Around a robot joint that turns at up to 120°/s, a clamp lies in the gap between two 150 mm housings, and this part covers it and keeps out dust and coolant. From the clamp's middle plane, the clamp is 147.6 mm across and reaches 5.8 mm to each side; the housing that turns with it has its face at −7 mm, and at +6 mm lies a loose plastic sealing ring, 149.2 mm across and 1 mm thick, which this part must press with 50 to 80 N against the other housing's face at +7 mm. It is fitted last, over the closed joint, and 10,000 are needed a year.

It must stretch over a 150 mm housing, grip the clamp and act as a spring along the axis, so I mould it in NBR of 50 Shore A, which bears oil and coolant. The bore is 146.6 mm, 1 mm under the clamp. A bead 1.5 mm wide drops into the 1.2 mm slot between clamp and housing and seals there; to pass the housing's edge, it stretches by under 4%.

From its face at −7 mm to the ledge on the sealing ring it measures 13.4 mm, in a space of 13. That squeeze gives 0.4/13.4 × 2.2 MPa × 981 mm² = 64 N. A thin lip reaches over the ring's rim. The squeeze draws it back with the ledge, so it ends about 0.5 mm short of the other housing and doesn't rub. It also grips the rim by 0.2 mm all round. For that its inside is moulded at 147.8 mm, which the clamp stretches to about 148.8; moulded at 148.8 mm, it would be stretched to about 149.8 and stand 0.3 mm clear of the ring.

The part in CadQuery (millimetres):

```python
"""Large seam band."""

import cadquery as cq

BAND_DEPTH = 1.2
SLIDE_RING = 1
BAND_GRIP, BAND_BEAD, BAND_SQUEEZE = 0.5, 1.5, 0.4  # the band is so much wider than its room between port and slide ring
SLIDE_RIM = 0.4
SLIDE_GRIP = 0.2
RUN = 0.1

r = 75  # housing
band = 14  # gap between two housings, which clamp and band fill
clamp_r = r - BAND_DEPTH


def band_inside():
    """A bead is squeezed between the clamp and the port's face. At a joint, a ledge bears on the slide ring."""
    inner, bead, half = clamp_r - BAND_GRIP, clamp_r - BAND_BEAD, band / 2
    low = [(bead, -half), (bead, BAND_BEAD - half), (inner, BAND_BEAD - half)]
    ledge, edge = half - SLIDE_RING + BAND_SQUEEZE, r - SLIDE_RIM - SLIDE_GRIP - BAND_GRIP  # the clamp stretches the lip too
    return low + [(inner, ledge), (edge, ledge), (edge, half - RUN)]


def make_band():
    """50 Shore A, stretched over the clamp. At a joint it is squeezed edgewise, and presses the slide ring on the housing with 50 to 65 N, depending on the joint's size."""
    inside, outer = band_inside(), r + 0.4
    return (
        cq.Workplane("XZ")
        .polyline([*inside, (outer, inside[-1][1]), (outer, inside[0][1])])
        .close()
        .revolve(360, (0, 0, 0), (0, 1, 0))
        .edges("%CIRCLE")
        .edges(cq.selectors.RadiusNthSelector(-1))
        .fillet(0.6)
    )


result = make_band()
```
